This plate sits under a round vacuum platform, joins it to three pivot studs and distributes the vacuum. Datum: the centre of the platform's underside, heights downward.

The studs stand at radius 100, at 30, 150 and 270 degrees, and end 4 mm down. Each is 8 mm round with two flats 5.97 mm apart, parallel to the radius, along its last 4 mm. M4 screws come down through the platform into them.

The platform, 250 mm across, has:
- threads for four M4 screws from below, radius 109, on the diagonals
- 4 mm dowels at x ±36, standing out 4 mm
- vacuum holes at radii 51 and 101.5, six of each, every 60 degrees from 0
- three 4.5 mm lift pin holes at radius 20, at 90, 210 and 330 degrees

Vacuum arrives by a 4 mm tube on an M5 fitting below, at 330 degrees, between two wedges. Wedges pass underneath, so keep within 8 mm of depth and 240 mm diameter. A pivot may take 100 N. Thirty a year.

The plate is milled from 6061-T6, 230 mm across and 7 mm thick. That leaves 4 mm over each stud and 3 mm for the slot that takes its flats. The slots are 6 mm wide and 14 mm long along the radius, with a 0.8 mm lead-in, because all three studs have to enter together.

Vacuum runs in open channels on the top face, 4 mm wide and 2 deep: a ring at radius 51 and six spokes out to 101.5. The platform closes them, with sealant round them, so no long holes are drilled. The M5 port breaks into the ring from below.

The dowel at x −36 fits a reamed hole and locates. The other sits in a slot, 4.03 x 5 mm, that points at the first and only fixes the angle, so their spacing need not be exact.

Six pockets, 3.5 mm deep between radii 60 and 90, save about 0.1 kg and leave 12 mm ribs under the spokes. The platform's screws are sunk flush from below.

The model, in FreeCAD:

```python
"""Carrier. The origin is the middle of its underside, with z upward; the brief's datum, the platform's underside, is at z = 7."""

import FreeCAD as App
import Part
from FreeCAD import Vector
from math import cos, radians, sin

LEG_ANGLES = (270, 30, 150)
PIVOT_R = 100
GROOVE_W = 4
GROOVE_H = 2
STUD_FLATS = 6
STUD_SPIGOT = 3
STUD_SLOT_L = 14
STUD_LEAD_IN = 0.8
SLIP_FIT = 0.03
VACUUM_RINGS = (13, 51, 101.5)
LIFT_PIN_R, LIFT_PIN_D, DIAGONAL_RS = 20, 4.5, (90, 109)
CARRIER_D, CARRIER_T, CARRIER_POCKET, RIB_W, PLATFORM_DOWEL = 230, 7, (60, 90, 3.5), 12, 36
VACUUM_PORT_ANGLE = 330
CLEARANCE = {3: 3.4, 4: 4.5, 5: 5.5, 6: 6.6}
DOWEL_D = 4
DOWEL_SLOT_L, DOWEL_SLOT_W = 5, DOWEL_D + SLIP_FIT  # of two dowels, one locates in a reamed hole and the other only clocks, in a slot

UP, DOWN = Vector(0, 0, 1), Vector(0, 0, -1)


def slot(start, end, width, height):
    """A round-ended slot between two centres, extruded along z by the height."""
    along = (end - start).normalize() * (width / 2)
    side = Vector(-along.y, along.x, 0)
    outline = Part.Wire([
        Part.LineSegment(start - side, end - side).toShape(),
        Part.Arc(end - side, end + along, end + side).toShape(),
        Part.LineSegment(end + side, start + side).toShape(),
        Part.Arc(start + side, start - along, start - side).toShape(),
    ])
    return Part.Face(outline).extrude(Vector(0, 0, height))


def dowel_slot(hole, place, depth):
    """The slot for a pair's second dowel points at the first one's hole, so that the distance between the two is free."""
    half = (place - hole).normalize() * ((DOWEL_SLOT_L - DOWEL_SLOT_W) / 2)
    return slot(place - half, place + half, DOWEL_SLOT_W, -depth)


def polar(radius, angle, z=0):
    return Vector(radius * cos(radians(angle)), radius * sin(radians(angle)), z)


def circle_of(radius, count, start=0):
    return [polar(radius, start + k * 360 / count) for k in range(count)]


PIVOTS = [polar(PIVOT_R, angle) for angle in LEG_ANGLES]
LIFT_PINS = circle_of(LIFT_PIN_R, 3, 90)
PLATFORM_DOWELS = [Vector(x, 0, CARRIER_T) for x in (-PLATFORM_DOWEL, PLATFORM_DOWEL)]
DOWEL_REACH = 4.5

inner, outer, depth = CARRIER_POCKET
carrier = Part.makeCylinder(CARRIER_D / 2, CARRIER_T)

# between six ribs
ribs = [
    Part.makeBox(2 * outer + 2, RIB_W, depth, Vector(-outer - 1, -RIB_W / 2, 0)).rotated(Vector(), UP, angle)
    for angle in (0, 60, 120)
]
pockets = Part.makeCylinder(outer, depth).cut(Part.makeCylinder(inner, depth)).cut(ribs)
corners = [e for e in pockets.Edges if abs(e.CenterOfMass.z - depth / 2) < 0.01]
carrier = carrier.cut(pockets.makeFillet(6.5, corners))

# slots for the studs' flats, with a lead-in
half = (STUD_SLOT_L - STUD_FLATS) / 2
carrier = carrier.cut([
    slot(polar(PIVOT_R - half, angle), polar(PIVOT_R + half, angle), STUD_FLATS, STUD_SPIGOT)
    for angle in LEG_ANGLES
])
mouths = [
    e for e in carrier.Edges
    if abs(e.CenterOfMass.z) < 0.01 and any((e.CenterOfMass - p).Length < STUD_SLOT_L / 2 for p in PIVOTS)
]
carrier = carrier.makeChamfer(STUD_LEAD_IN, mouths)

# vacuum channels to the platform's twelve holes
floor = Vector(0, 0, CARRIER_T - GROOVE_H)
ring = Part.makeCylinder(VACUUM_RINGS[1] + GROOVE_W / 2, GROOVE_H, floor).cut(
    Part.makeCylinder(VACUUM_RINGS[1] - GROOVE_W / 2, GROOVE_H, floor))
spokes = [
    # the inner end lies wholly within the ring
    slot(polar(VACUUM_RINGS[1] + 1, angle, floor.z), polar(VACUUM_RINGS[2], angle, floor.z), GROOVE_W, GROOVE_H)
    for angle in range(0, 360, 60)
]
carrier = carrier.cut(ring.multiFuse(spokes).removeSplitter())

holes = []
# stud screws
for p in PIVOTS:
    holes.append(Part.makeCylinder(CLEARANCE[4] / 2, CARRIER_T - STUD_SPIGOT, p + Vector(0, 0, CARRIER_T), DOWN))
# platform screws, counterbored from below
for p in circle_of(DIAGONAL_RS[1], 4, 45):
    holes.append(Part.makeCylinder(CLEARANCE[4] / 2, CARRIER_T, p).fuse(Part.makeCylinder(7.5 / 2, 4, p)))
# dowel, reamed to size above its drilled end
holes.append(Part.makeCylinder((DOWEL_D - 0.2) / 2, DOWEL_REACH + 1, PLATFORM_DOWELS[0], DOWN).fuse(
    Part.makeCylinder(DOWEL_D / 2, DOWEL_REACH, PLATFORM_DOWELS[0], DOWN)))
# lift pins
for p in LIFT_PINS:
    holes.append(Part.makeCylinder(LIFT_PIN_D / 2, CARRIER_T, p))
# vacuum port, M5
holes.append(Part.makeCylinder(5 / 2, CARRIER_T, polar(VACUUM_RINGS[1], VACUUM_PORT_ANGLE)))
holes.append(dowel_slot(PLATFORM_DOWELS[0], PLATFORM_DOWELS[1], DOWEL_REACH))
for hole in holes:
    carrier = carrier.cut(hole)

result = carrier.removeSplitter()
Part.show(result)
```
